In a servomotor, a holding brake sits directly behind the front ball bearing. Between them goes one part that fixes the bearing's outer ring and carries the brake.

- Bearing: 90 mm outside; its outer ring's face spans 76 to 88 mm. It sits 2 mm below the end of an aluminium hub, and may be 0.12 mm narrow.
- Brake: flat steel face with a centring recess, 84 mm across and 2.5 mm deep.
- Four M6 screws on a 102 mm circle run from the hub through this part into the brake and pull with 24 kN in all.
- The bearing must be clamped firmly at any tolerance, warm or cold.
- A brake hub of 56 mm turns inside.
- The brake's 41 Nm passes through by friction.
- The brake's position along the shaft must not drift with heat.

Yearly need: 10,000.

The whole screw force has to reach the bearing ring, so this part must never bear on the hub's end. Its front nose is 2.3 mm long where the ring lies 2 mm deep. That leaves a 0.3 mm gap, still 0.18 mm with a narrow bearing. Friction on the ring then holds 24,000 × 0.12 × 0.041 = 118 Nm, nearly three times the brake's torque.

Steel C45 keeps aluminium out of the path from bearing to brake, so heat hardly moves the brake. The part is round all over and is turned from tube, then drilled with four 6.6 mm holes.

The front nose, 89.95 mm across, centres in the bearing's seat. A rear nose of 83.95 mm, 2 mm long, centres the brake. Between them is a 4 mm flange of 118 mm, which the brake's steel back supports. The 76 mm bore matches the ring's inner edge and clears the turning hub by 10 mm.

The part in CadQuery (millimetres):

```python
"""Bearing retainer."""

import cadquery as cq

LEAD_IN = 0.5
CLEAR = {4: 4.5, 6: 6.6, 8: 9}
SLIP = 0.05  # off the inner piece
FRONT_BEARING, FRONT_BEARING_AT = (40, 90, 23), 11  # 6308
BRAKE_PCD = 102
BRAKE_SCREW = (6, 40)
FRONT_HUB_END = 36
RETAINER_D, RETAINER_BORE, RETAINER_T, RETAINER_NOSE = 118, 76, 4, 2
RETAINER_AT = FRONT_BEARING_AT + FRONT_BEARING[2]
CLAMP_GAP = 0.3  # between retainer and hub
BRAKE_PILOT_D = 84
BRAKE_AT = FRONT_HUB_END + CLAMP_GAP + RETAINER_T


def retainer_profile():
    """z = 0 bears on the bearing's outer ring; one nose centres in the aluminium hub, the other centres the brake."""
    bore, front, back, rim = RETAINER_BORE / 2, (FRONT_BEARING[1] - SLIP) / 2, (BRAKE_PILOT_D - SLIP) / 2, RETAINER_D / 2
    a, b, c = (at - RETAINER_AT for at in (BRAKE_AT - RETAINER_T, BRAKE_AT, BRAKE_AT + RETAINER_NOSE))
    return [(bore, 0), (front - LEAD_IN, 0), (front, LEAD_IN), (front, a), (rim - LEAD_IN, a), (rim, a + LEAD_IN),
            (rim, b - LEAD_IN), (rim - LEAD_IN, b), (back, b), (back, c - LEAD_IN), (back - LEAD_IN, c), (bore, c)]


retainer = (
    cq.Workplane("XZ")
    .polyline(retainer_profile())
    .close()
    .revolve(360, (0, 0, 0), (0, 1, 0))
    .faces(">Z")
    .workplane(origin=(0, 0, 0))
    .polarArray(BRAKE_PCD / 2, 45, 360, 4)
    .hole(CLEAR[BRAKE_SCREW[0]])
)

result = retainer
```
